- Purpose: a straight crosspiece that keeps the two landing skids of a 73 kg quadcopter from spreading or leaning.
- Datum: the aircraft's centreline. Everything is the same on both sides.
- Each end enters a round socket, bored 22.5 mm, whose mouth is 160.3 mm from the centreline.
- Two M4 bolts cross each socket, 170.3 and 192.3 mm from the centreline, all parallel.
- The skid tube, 28.6 mm across, crosses behind each socket. Its axis is 224.3 mm from the centreline and 6.3° off square to the crosspiece.
- In a drifting landing each end sees up to 40 N m, bending in the plane of the bolts, and 0.2 kN along the axis.
- It hangs about 100 mm above ground, among wet crops and fertiliser.
- 2,000 a year.

Sockets and bolts settle the outside and the holes; what remains is the section and the length. A standard 22.2 x 1.6 mm tube in 6061-T6 slides into the 22.5 mm bores without machining.

The bolt holes are the weak place, as they lie at the top and bottom of the bend. With them taken out, the section modulus is about 360 mm³, so 40 N m gives 110 MPa. That is under half the yield, so a solid bar would only add weight.

The tube is sawn 414 mm long. Each end then stops about 1.7 mm short of the skewed skid tube at the nearest point, and 14.7 mm of metal remains beyond the outer hole's centre. All four 4.5 mm holes are drilled through both walls from one side in a jig, so they stay parallel. Powder coating protects the outside. It reaches only a little way into the 19 mm bore, so the drilled tube is first dipped in a conversion coat, which wets the bore too.

The model, in FreeCAD:

```python
"""Skid tie front."""

import math
import FreeCAD as App
import Part
from FreeCAD import Vector

SIDES = (-1, 1)  # left, right
CLEAR = {3: 3.4, 4: 4.5, 5: 5.5, 6: 6.6, 8: 8.4}  # clearance holes


def sin(angle):
    return math.sin(math.radians(angle))


def cos(angle):
    return math.cos(math.radians(angle))


def tan(angle):
    return math.tan(math.radians(angle))


FRAME_MIDDLE, FRAME_SLOPE = (65, 0, 480), 12  # a point midway between the frame's two beams, which carry the skids, and the beams' slope in degrees
BEAM_W = 25
BEAM_OUT = 182
BEAM_Y = BEAM_OUT - BEAM_W / 2

SKID_WALL = 1.6
SKID_SPLAY = 7.3
FOOT_D = 48
ARCH_Z = 137
SKID_TIE_D = 22.225
TEE_X = 190
TEE_BOLTS = (32, 54)
TIE_GAP = 17

# The tee sits on the straight of the bow that climbs from the foot to the arch
low = FOOT_D / 2
tee_z = low + (ARCH_Z - low) * (-TEE_X + 256) / (-154 + 256)

# Height of the tee square to the beams; the skids splay outwards below them
across = (-TEE_X - FRAME_MIDDLE[0]) * sin(FRAME_SLOPE) + (tee_z - FRAME_MIDDLE[2]) * cos(FRAME_SLOPE)
TIE_HALF = BEAM_Y - across * tan(SKID_SPLAY)
skid_tie_reach = round(TIE_HALF - TIE_GAP)

# Tube along x, centred on the origin
radius = SKID_TIE_D / 2
outside = Part.makeCylinder(radius, 2 * skid_tie_reach)
inside = Part.makeCylinder(radius - SKID_WALL, 2 * skid_tie_reach + 2, Vector(0, 0, -1))
tie = outside.cut(inside)
tie.Placement = App.Placement(Vector(-skid_tie_reach, 0, 0), App.Rotation(Vector(1, 1, 1), 120))

# Bolt holes through both walls
skid_tie_bores = [
    Part.makeCylinder(CLEAR[4] / 2, SKID_TIE_D + 2, Vector(side * (TIE_HALF - y), 0, -radius - 1))
    for side in SIDES
    for y in TEE_BOLTS
]
tie = tie.cut(skid_tie_bores)

result = tie
Part.show(result)
```
